A compression spring, 17 mm outside and 12 mm inside, sits over a flat two-pronged fork and must push on a hardened 5 mm pin that crosses the gap between the prongs. This part passes the force from spring to pin. The fork is 2.5 mm thick and 11 mm wide over both prongs, with a 5.6 mm gap; the pin is square to the fork's flat side. During each stroke the part slides 6 mm along the fork while the pin rolls and rubs on it, and the force rises from 111 to 269 N. Two crank plates, 17.6 mm apart, pass on either side of the fork's flat faces. Grease is applied once, at assembly. 40,000 a year.

This is a washer with a rectangular window, so it is pierced and blanked from 2 mm mild steel. The pin and the fork rub on it, so it gets a thin hard case, 0.2 mm deep at 55 HRC; the core stays tough.

The outline is a 17 mm square with 6 mm corners. It supports the whole end coil and passes between the crank plates with 0.3 mm on each side. The window, 11.3 x 2.8 mm, slides on the fork with 0.3 mm of play.

The pin bears on both sides of the window, and the spring tries to fold the seat over it. Half of 269 N acts at a mean distance of 4.6 mm, on a section 14.2 mm wide and 2 mm thick: about 65 N/mm². That is low enough for mild steel, so a thicker seat would only take spring length.

The model, in FreeCAD:

```python
"""Spring seat."""

import FreeCAD as App
import Part
from FreeCAD import Vector

SHEET = 2
LEVER_T = 2.5
FORK_W = 11
SEAT_OUTLINE = [(x, y, 6) for x, y in ((-8.5, -8.5), (8.5, -8.5), (8.5, 8.5), (-8.5, 8.5))]
SEAT_WINDOW = [(x * (FORK_W + 0.3) / 2, y * (LEVER_T + 0.3) / 2, 0) for x, y in ((-1, -1), (1, -1), (1, 1), (-1, 1))]


def outline(corners, thickness):
    """The plate inside corners (x, y, radius)."""
    points = [Vector(x, y, 0) for x, y, radius in corners]
    plate = Part.Face(Part.makePolygon(points + points[:1])).extrude(Vector(0, 0, thickness))
    for x, y, radius in corners:
        if radius:
            middle = Vector(x, y, thickness / 2)
            edges = [e for e in plate.Edges if e.CenterOfMass.distanceToPoint(middle) < 1e-4]
            plate = plate.makeFillet(radius, edges)
    return plate


def stamping(corners, thickness, windows=()):
    """A flat blank with windows (corners)."""
    blank = outline(corners, thickness)
    for window in windows:
        blank = blank.cut(outline(window, thickness))
    return blank


SEAT = (SEAT_OUTLINE, SHEET, [SEAT_WINDOW])

result = stamping(*SEAT)
Part.show(result)
```
